- Lid over a tap-off outlet on a busbar casing, opened by hand without tools and folded down 180°. IP55 and IK08 (5 J) when shut.
- Heights count from the outlet's middle, levels outward from the casing's face.
- It shuts on a plate 116 × 37 mm at level 3.7 mm. A foam gasket, 114 × 35 mm outside, 3 mm wide and 3 mm thick, goes between and should be squeezed by about a third, at 15 kPa.
- The plate's well is 104.6 × 25.6 mm inside, its floor 3.5 mm behind the casing's face. Two slots in the floor, 13 × 3.8 mm, lie 27 mm either side of centre, lower edges 7 mm up; their rear edges are 5 mm behind the face. Behind each slot a space 14 mm wide, reaching 10.2 mm up, is free to 8.4 mm behind the face.
- Hinge pins, 2 mm, are held in lugs 104 mm apart, 22.2 mm down at level 3.7 mm.
- Shut or folded down, it may stand 25 mm proud.
- Indoors, flame-retardant. 36,000 a year.

A lid that takes a 5 J blow and also has snap arms calls for a tough plastic, so I mould it in polycarbonate.

The skin is 1.5 mm. A ring of ribs, 1.2 mm thick and 5.5 mm high, stiffens it and drops into the plate's well, inside the gasket. The gasket's groove is 2 mm deep, so 3 mm foam is squeezed by a third. It pushes back with about 860 mm² × 15 kPa = 13 N.

Two latches, 12 mm wide, hold against that at the slots. Each arm thins from 1.3 to 0.9 mm toward its barb, which spreads the bending. The barb stands out 1.3 mm, and its return face slopes at 60°, so a pull frees it without a tool. The barb is set to stay bent 0.6 mm when shut, which takes up play in the hinge and keeps the foam squeezed.

A tab, 26 mm wide with a finger hollow, stands 8 mm above the upper edge. The lower edge is rolled to a 3.5 mm radius round the hinge axis, with 2.2 mm holes for the pins.

The part in build123d (millimetres):

```python
"""Outlet cover. Hinged at its lower edge, with a finger tab at the top; two latches hold it on its gasket."""

from math import radians, tan
from build123d import *

POLE_PITCH = 27
SIDES = (-1, 1)
DRAFT = 1
RIB_DRAFT = 0.6
PLAY, CLEAR = 0.2, 1  # round what is guided, and round what only passes
ROOT_R = 0.5
WINDOW_W = 108
WINDOW_H = 29
COVER_W, FRAME_H, FRAME_R = 116, 37, 1.5
SKIN, RIM, SKIN_R = 1.5, 1, 0.4
GASKET_ROOM = 2
KNUCKLE_R, KNUCKLE_W = GASKET_ROOM + SKIN, 6
FRAME_LEVEL = KNUCKLE_R + PLAY
LID_LEVEL = FRAME_LEVEL + GASKET_ROOM
HINGE_Z = -(FRAME_H / 2 + PLAY + KNUCKLE_R)
TAB_X, TAB_W, TAB_H, TAB_ANGLE, TAB_R = -30, 26, 8, 60, 3
LID_RIB_T, LID_RIB_H, GUSSET_H, LID_EDGE_R = 1.2, 5.5, 1.8, 0.8
WELL_W, WELL_H, WELL_LEVEL = WINDOW_W - 2 * PLAY, WINDOW_H - 2 * PLAY, -5
LATCH_X = POLE_PITCH
LATCH_Z = 7
LATCH_W = 12
LATCH_T = 1.3
LATCH_BAY = 16
LATCH_NECK, LATCH_BARB, LATCH_RETURN, LATCH_R = 0.9, 1.3, 60, 0.3  # the arm thins toward its barb, whose return face is steep because it leaves on an arc
LATCH_PRELOAD = 0.6  # takes up the hinge's play and draws the shut cover onto its gasket; drawn free, with the barb in the face plate's edge
BARB_LAND = 0.4
BARB_LEAD = 2
HINGE_PIN_D = 2


def slope(angle):
    return tan(radians(angle))


LATCH_ROOT, LATCH_HEEL = PLAY / 2 - FRAME_LEVEL, -WELL_LEVEL - LATCH_PRELOAD / slope(LATCH_RETURN)
LATCH_PEAK = LATCH_HEEL + LATCH_BARB / slope(LATCH_RETURN)


def front(level=0):
    """An upright plane, so far toward the front."""
    return Plane.XZ.offset(level)


def corners(sketch):
    """The vertices at which two straight edges meet."""
    on_arcs = sketch.edges().filter_by(GeomType.CIRCLE).vertices()
    return [vertex for vertex in sketch.vertices() if vertex not in on_arcs]


def roots(part, floor):
    """The inside edges along which walls and ribs rise from that plane."""
    heights = [(face, floor.to_local_coords(face.center()).Z) for face in part.faces()]
    walls = {edge for face, z in heights if z > 0.01 for edge in face.edges()}
    return [edge for face, z in heights if abs(z) < 0.01 and face.normal_at().dot(floor.z_dir) > 0.99 for edge in face.edges() if edge in walls]


FROM_BELOW = (Align.CENTER, Align.MIN)
FROM_LEFT = (Align.MIN, Align.CENTER)


def latches():
    # The cover's two arms; each barb slopes both ways, so that a pull on the tab frees it
    under, tip = LATCH_Z - LATCH_BARB, LATCH_PEAK + BARB_LAND + BARB_LEAD
    length = tip + LID_LEVEL
    with BuildPart() as part:
        with BuildSketch(Plane.YZ) as profile:
            Polygon((-LID_LEVEL, under - PLAY), (-FRAME_LEVEL, under), (-FRAME_LEVEL, LATCH_Z), (LATCH_HEEL, LATCH_Z), (LATCH_PEAK, under),
                    (LATCH_PEAK + BARB_LAND, under), (tip, LATCH_Z), (tip, LATCH_Z + LATCH_NECK - (tip - LATCH_HEEL) * slope(RIB_DRAFT)),
                    (LATCH_HEEL, LATCH_Z + LATCH_NECK), (LATCH_ROOT, LATCH_Z + LATCH_T), (-LID_LEVEL, LATCH_Z + LATCH_T + GASKET_ROOM * slope(DRAFT)), align=None)
            fillet(profile.vertices().filter_by_position(Axis.X, LATCH_PEAK - PLAY, tip - PLAY), LATCH_R)
            fillet(profile.vertices().group_by(Axis.X)[1].sort_by(Axis.Y)[-1], ROOT_R)
        extrude(amount=COVER_W / 2, both=True)
        with BuildSketch():
            with Locations(*[(s * LATCH_X, -LID_LEVEL) for s in SIDES]):
                Trapezoid(LATCH_W, length, 90 - RIB_DRAFT, align=FROM_BELOW)
        extrude(amount=FRAME_H, mode=Mode.INTERSECT)
    return part.part


outside, knuckle_x = LID_LEVEL + SKIN, COVER_W / 2 - KNUCKLE_W - PLAY
rib_w, rib_h = WELL_W - 2 * SKIN - CLEAR, WELL_H - 2 * SKIN - CLEAR
with BuildPart() as cover:
    with BuildSketch(front(FRAME_LEVEL)) as outline:
        RectangleRounded(COVER_W, FRAME_H, FRAME_R)
        with Locations((TAB_X, FRAME_H / 2)):
            Trapezoid(TAB_W, TAB_H, TAB_ANGLE, align=FROM_BELOW)
        fillet(outline.vertices().group_by(Axis.Y)[-1], TAB_R)
        fillet(corners(outline), FRAME_R)
    extrude(amount=outside - FRAME_LEVEL)
    fillet(cover.edges().group_by(Axis.Y)[0], LID_EDGE_R)
    with BuildSketch(front(FRAME_LEVEL)) as hollows:  # gasket groove and finger hollow
        RectangleRounded(COVER_W - 2 * RIM, FRAME_H - 2 * RIM, FRAME_R - RIM)
        with Locations((TAB_X, FRAME_H / 2)):
            Trapezoid(TAB_W - 2 * RIM, TAB_H - RIM, TAB_ANGLE, align=FROM_BELOW)
        fillet(hollows.vertices().group_by(Axis.Y)[-1], TAB_R - RIM)
        fillet(corners(hollows), FRAME_R - RIM)
    extrude(amount=GASKET_ROOM, mode=Mode.SUBTRACT)
    with BuildSketch(front(LID_LEVEL)) as ribs:  # a rib inside the gasket, and cross ribs that spread each latch's pull
        Rectangle(rib_w, rib_h)
        Rectangle(rib_w - 2 * LID_RIB_T, rib_h - 2 * LID_RIB_T, mode=Mode.SUBTRACT)
        with GridLocations(2 * LATCH_X, 0, 2, 1):
            Rectangle(LATCH_BAY + 2 * LID_RIB_T, rib_h)
            with Locations((0, -LID_RIB_T)):
                Rectangle(LATCH_BAY, rib_h, mode=Mode.SUBTRACT)
        fillet(ribs.vertices(), SKIN_R + PLAY)
    extrude(amount=-LID_RIB_H, taper=RIB_DRAFT)
    with BuildSketch(front(LID_LEVEL)):  # gussets behind the latches
        with Locations(*[(s * LATCH_X + end * LATCH_W / 3, LATCH_Z + LATCH_T / 2) for s in SIDES for end in SIDES]):
            Rectangle(LID_RIB_T, (rib_h - LID_RIB_T - LATCH_T) / 2 - LATCH_Z, align=FROM_BELOW)
    extrude(amount=-GUSSET_H)
    fillet(roots(cover, -front(LID_LEVEL)), SKIN_R)
    with BuildSketch(Plane.YZ):  # rolled lower edge
        with Locations((-FRAME_LEVEL, HINGE_Z)):
            Circle(KNUCKLE_R)
            Rectangle(KNUCKLE_R, KNUCKLE_R + PLAY + RIM, align=(Align.MAX, Align.MIN))
            Rectangle(FRAME_LEVEL, 2 * FRAME_LEVEL, align=FROM_LEFT, mode=Mode.SUBTRACT)
    extrude(amount=knuckle_x, both=True)
    with BuildSketch(Plane.YZ):  # cored from behind
        with Locations((-FRAME_LEVEL, HINGE_Z)):
            Circle(GASKET_ROOM)
            Rectangle(GASKET_ROOM, KNUCKLE_R + PLAY + RIM + SKIN_R, align=(Align.MAX, Align.MIN))
    extrude(amount=knuckle_x - RIM, both=True, mode=Mode.SUBTRACT)
    for s in SIDES:  # knuckles; a punch drives the pins right through them when a cover is changed
        with BuildSketch(Plane.YZ.offset(s * knuckle_x)):
            with Locations((-FRAME_LEVEL, HINGE_Z)):
                Circle(KNUCKLE_R)
                Rectangle(KNUCKLE_R, KNUCKLE_R, align=(Align.MAX, Align.MIN))
        extrude(amount=-s * (KNUCKLE_W + RIM))
        with BuildSketch(Plane.YZ.offset(s * knuckle_x)):
            with Locations((-FRAME_LEVEL, HINGE_Z)):
                Circle((HINGE_PIN_D + PLAY) / 2)
        extrude(amount=-s * (KNUCKLE_W + RIM), mode=Mode.SUBTRACT)
    add(latches())

result = cover.part
```
